- Holds the far end of a long ball screw that is stretched between its bearings.
- Datum: the screw's axis, and the block's face towards the nut. The base is a milled iron flat 70 below the axis, 154 wide, ending 100 behind that face.
- Base holes: M12 at ±58, 17.5 and 67.5 behind the face; 8 mm dowels at ±58, 42.5 behind.
- Bearings: a pair, 62 outside, 30 wide together; the inner rings are 44 outside and must turn free.
- In front of them the screw's collar, 36 across, turns in the block, with a spacer ring 38 across, 10 to 15 behind the face.
- A cap clamps the outer rings from behind with a 5 mm spigot and four M6 screws on a 75 circle.
- A rubber buffer, 60 × 45, is glued to the face round the screw.
- Moving parts pass 70 above the axis.
- Load: 16 kN along the axis, towards the nut.
- Dry, greased. 300 a year.

The pull is 16 kN at 70 mm above the base, a moment of 1,120 N m. Four M12 bolts at about 40 kN each keep an 85 mm long foot closed up to 160 × 85 / 6 = 2,270 N m, and grip 24 kN by friction.

Grey iron, sand-cast, suits a thick block with a wide foot, and 300 a year pay for the pattern. The bearing seat is bored 35 mm deep from behind, for the pair and the cap's spigot. The 15 mm left in front is the shoulder that takes the pull. A 52 mm recess in it, 2 mm deep, means that it touches the outer ring only.

The barrel is 84 mm wide at the foot, which leaves 7 mm beside the bolt heads for a driver. Its top is 46 mm above the axis, 24 mm clear of what passes. The front bolts get spot faces in the cast foot. Behind the barrel the foot is milled to the same 22 mm.

CAD program (build123d, mm):

```python
"""Thrust block. Fixes the far end of a long screw in a pair of thrust bearings. Its shoulder takes the screw's pull, and touches the outer ring only.
The origin lies on the screw's axis, in the face towards the nut. +z looks along the screw to the nut, and the foot lies towards -y."""

import functools
import math
from build123d import *

UP, DOWN, LEFT, RIGHT, FRONT, BACK = (0, 0, 1), (0, 0, -1), (-1, 0, 0), (1, 0, 0), (0, -1, 0), (0, 1, 0)
SIDES = (1, -1)
SHEET = 2
DRAFT = 1
STOCK = 3
CAST_CORNER = 14
CAST_ROOT = 5
LEAD_IN = 0.5
PITCH = {3: 0.5, 4: 0.7, 5: 0.8, 6: 1, 8: 1.25, 10: 1.5, 12: 1.75, 16: 2, 24: 3, 32: 1.5}
CLEAR = {3: 3.4, 4: 4.5, 5: 5.5, 6: 6.6, 8: 9, 10: 11, 12: 13.5, 16: 17.5}
DOWEL_D, DOWEL_DEPTH, REAMED = 8, 12, 0.2  # m6 dowels in H7 holes, drilled 0.2 under
CENTRE_H = 70
BRACKET_L = 155
BARREL_R = 44
FOOT_W, FOOT_T, FOOT_BOLT = 144, 22, 58
SPOT_FACE = 20  # DIN 974-1, for M12
THRUST_D = 62
THRUST_W = 15
THRUST_AT = -120
CAP_PCD = 75
SCREW_WAY = 44
THRUST_BLOCK_L, THRUST_FOOT_L, THRUST_BOLT_PITCH = 50, 85, 50
THRUST_HALF = 42  # leaves room for a driver beside the bolts' heads


def seat(point, out):
    """The place of a part whose +z looks out of a face; on a wall its +y is up."""
    level = Vector(UP).cross(Vector(out))
    return Plane(tuple(point), level if level.length else RIGHT, tuple(out)).location


def seats(points, out):
    return [seat(p, out) for p in points]


def opposite(way):
    return tuple(-v for v in way)


def row(count, pitch, middle=0):
    return [middle + (k - (count - 1) / 2) * pitch for k in range(count)]


def circle(diameter, angles):
    return [(diameter / 2 * math.cos(math.radians(a)), diameter / 2 * math.sin(math.radians(a))) for a in angles]


def at_z(z, points):
    return [(x, y, z) for x, y in points]


def block(xs, ys, zs, mode=Mode.ADD):
    with Locations((sum(xs) / 2, sum(ys) / 2, sum(zs) / 2)):
        Box(abs(xs[1] - xs[0]), abs(ys[1] - ys[0]), abs(zs[1] - zs[0]), mode=mode)


def bosses(points, out, d, height, mode=Mode.ADD):
    with Locations(*seats(points, out)):
        Cylinder(d / 2, height, align=(Align.CENTER, Align.CENTER, Align.MIN), mode=mode)


def holes(points, out, d, depth=SHEET):
    """Holes into the face that looks toward out."""
    bosses(points, opposite(out), d, depth, Mode.SUBTRACT)


def tapped(points, out, m, depth, pitch=0):
    """Blind threads, drilled three pitches deeper."""
    pitch = pitch or PITCH[m]
    holes(points, out, m, depth)
    holes(points, out, round(m - pitch + 0.01, 1), depth + 3 * pitch)


def dowel_holes(points, out):
    holes(points, out, DOWEL_D, DOWEL_DEPTH + 1)
    holes(points, out, DOWEL_D - REAMED, DOWEL_DEPTH + 3)


def lead_ins(points, out, d):
    with Locations(*seats(points, out)):
        Cone(d / 2, d / 2 + LEAD_IN, LEAD_IN, align=(Align.CENTER, Align.CENTER, Align.MAX), mode=Mode.SUBTRACT)


@functools.cache
def drafted_block(w, h, height, corner, nose):
    with BuildPart() as part:
        with BuildSketch():
            RectangleRounded(w, h, corner + height * math.tan(math.radians(DRAFT)))
        extrude(amount=height, taper=DRAFT)
        if nose:
            fillet(part.edges().group_by(Axis.Z)[-1], nose)
    return part.part


def drafted(plane, us, vs, height, corner=CAST_CORNER, nose=0, mode=Mode.ADD):
    """A block that stands on the parting plane and narrows by the draft."""
    add(plane.location * Pos(sum(us) / 2, sum(vs) / 2) * drafted_block(abs(us[1] - us[0]), abs(vs[1] - vs[0]), height, corner, nose), mode=mode)


def relief(plane, us, vs, floor, top, nose=CAST_ROOT):
    """Takes away what the sand fills from top down to floor, both measured from the parting plane; us and vs hold at the floor."""
    grown = 2 * (top - floor) * math.tan(math.radians(DRAFT))
    sand = drafted_block(abs(us[1] - us[0]) + grown, abs(vs[1] - vs[0]) + grown, top - floor, CAST_CORNER, nose)
    add(plane.location * Location((sum(us) / 2, sum(vs) / 2, top), (180, 0, 0)) * sand, mode=Mode.SUBTRACT)


def thrust_block_holes(y, at=0):
    return [(s * FOOT_BOLT, y, z) for z in row(2, THRUST_BOLT_PITCH, -at - THRUST_FOOT_L / 2) for s in SIDES]


def thrust_block_dowels(y, at=0):
    return [(s * FOOT_BOLT, y, -at - THRUST_FOOT_L / 2) for s in SIDES]


BRACKET_PARTING = Plane((0, -CENTRE_H - STOCK, 0), LEFT, BACK)
CAP_HOLES = circle(CAP_PCD, (45, 135, 225, 315))
CAP_SPIGOT = BRACKET_L + THRUST_AT - 2 * THRUST_W
CAP_RECESS = (52, 2)
THRUST_SEAT_L = 2 * THRUST_W + CAP_SPIGOT


def thrust_block_pattern():
    level = lambda y: y + CENTRE_H + STOCK
    height, foot = level(BARREL_R + 2), level(FOOT_T + STOCK - CENTRE_H)
    with BuildPart() as part:
        drafted(BRACKET_PARTING, row(2, FOOT_W), (-THRUST_FOOT_L, 4.5), height, corner=4)
        relief(BRACKET_PARTING, (-200, 200), (-300, -THRUST_BLOCK_L - 4), foot + 1, height + 20, nose=3)
        for s in SIDES:
            relief(BRACKET_PARTING, (s * THRUST_HALF, s * 200), (-300, 100), foot, height + 20, nose=3)
    return part.part


mouth = [(0, 0, -THRUST_BLOCK_L)]
with BuildPart() as part:
    add(thrust_block_pattern())
    block((-200, 200), (-CENTRE_H, 200), (-200, 0), Mode.INTERSECT)
    block((-200, 200), (FOOT_T - CENTRE_H, 200), (-200, -THRUST_BLOCK_L), Mode.SUBTRACT)
    holes(mouth, DOWN, SCREW_WAY, THRUST_BLOCK_L)
    holes(mouth, DOWN, CAP_RECESS[0], THRUST_SEAT_L + CAP_RECESS[1])
    holes(mouth, DOWN, THRUST_D, THRUST_SEAT_L)
    lead_ins(mouth, DOWN, THRUST_D)
    tapped(at_z(-THRUST_BLOCK_L, CAP_HOLES), DOWN, 6, 13)
    holes(thrust_block_holes(-CENTRE_H), FRONT, CLEAR[12], FOOT_T)
    holes(thrust_block_holes(FOOT_T + STOCK - CENTRE_H), BACK, SPOT_FACE, STOCK)
    dowel_holes(thrust_block_dowels(-CENTRE_H), FRONT)

result = part.part
```
